Where a temperature probe enters its guide tube on a furnace gas head, the probe's lead needs a point to be tied to with wire up to 2 mm thick, so that a tug of 5 N in any direction does not draw the probe out. The tube is 4.76 mm in diameter and horizontal, with its last 5 mm straight; measured back from its mouth, a 9 mm rubber hose begins at about 10 mm, and the tie has to sit 15 to 25 mm to one side, clear of the probe as it slides in and out. The air there is warm and dry, and 120 pieces a year are needed.

This is a tie point beside a tube's mouth, and a flat piece is enough. It is laser cut from 1.5 mm 316L, the tube's own alloy, so that it can be welded on, then tumbled and passivated.

The stem is 7 mm wide and ends flush with the mouth, which keeps it short of the hose 10 mm back. It crosses under the tube and runs 8 mm past the axis, so a seam can be laid on both sides of the tube. On the other side it reaches 25 mm and widens to a foot of 14 x 7 mm, well clear of the hose.

The tie goes through a 2.5 mm hole, 20 mm from the tube's axis. A 5 N tug there bends the stem with 5 x 20 / 2.6 mm³ = 38 MPa, which is little for this steel. Corners are rounded to 1 mm so that they do not cut the lead.

The model, in CadQuery:

```python
"""Guide tab."""

import cadquery as cq

SHEET = 1.5
TAB_L = 33
TAB_W = 7
TAB_TOE = 14
TAB_OVER = 8
TAB_HOLE = 2.5
TAB_HOLE_Y = -20

foot = TAB_OVER - TAB_L
tab = (
    cq.Workplane("XY")
    .polyline([
        (0, TAB_OVER),
        (-TAB_W, TAB_OVER),
        (-TAB_W, foot + TAB_W + 2),
        (-TAB_TOE, foot + TAB_W),
        (-TAB_TOE, foot),
        (0, foot),
    ])
    .close()
    .extrude(-SHEET)
    .edges("|Z")
    .fillet(1)
    .pushPoints([(-TAB_W, TAB_HOLE_Y)])
    .hole(TAB_HOLE)
)

result = tab
```
